- Four of these carry a rear equipment shelf above the chassis plate of an indoor robot; 80 a year.
- The plate's top and the shelf's underside are 65 mm apart and parallel.
- Datum: the middle of the foot. M5 × 16 screws enter from below through the 8 mm plate and from above through the 5 mm shelf, each pair 45 mm either side of the datum.
- The shelf and its electronics weigh about 4 kg. Someone may also push the shelf sideways with 200 N, a quarter of it on each riser.
- On the rear pair, a charging block stands 85 mm from the datum toward the machine's middle.
- Dry indoor use.

A plain block does this: 6061-T6 flat bar, sawn, then drilled and tapped in a jig. There is nothing to bend or weld, and all four are alike.

The bar is 12 mm thick, which leaves 3.5 mm of metal on each side of an M5 thread. A 50 N push across that thickness, at 65 mm height, makes 3.25 Nm. Over the 6 mm from screw line to edge, the two screws take about 270 N each, which is light for M5.

The length of 130 mm puts 20 mm of bar beyond each screw and stays 20 mm clear of the charging block. Threads are 13 mm deep at both ends, enough for the 11 mm of screw that passes the thinner shelf. One hole pattern therefore serves top and bottom, and the riser can't be fitted upside down.

The model, in CadQuery:

```python
"""Riser. x runs along the bar, y up from the foot and z through the thickness from one face, so the middle of the foot lies at (0, 0, 6)."""

import math
import cadquery as cq

PITCH = {2.5: 0.45, 3: 0.5, 4: 0.7, 5: 0.8, 6: 1.0, 8: 1.25}
CHASSIS_TOP = 120
SHELF_TOP = 190
SHELF_THICK = 5
RISER_LONG = 130
RISER_THICK = 12
RISER_SCREWS = 45


def tan(degrees):
    return math.tan(math.radians(degrees))


def tapped(at, d, deep):
    """A blind thread up from a point along y, drilled three pitches deeper; it stands at its major diameter, with the core drill's end below it."""
    r = (d - PITCH[d]) / 2
    depth = deep + 3 * PITCH[d]
    section = [(0, 0), (d / 2, 0), (d / 2, deep), (r, deep), (r, depth), (0, depth + r * tan(31))]
    return cq.Workplane("XY", origin=at).polyline(section).close().revolve(360, (0, 0), (0, 1))


RISER_HIGH = SHELF_TOP - SHELF_THICK - CHASSIS_TOP

riser_holes = (
    tapped((RISER_SCREWS, 0, RISER_THICK / 2), 5, 13)
    .mirror("YZ", (0, 0, 0), union=True)
    .mirror("XZ", (0, RISER_HIGH / 2, 0), union=True)
)

riser = (
    cq.Workplane("XY")
    .box(RISER_LONG, RISER_HIGH, RISER_THICK, centered=(True, False, False))
    .cut(riser_holes)
)

result = riser
```
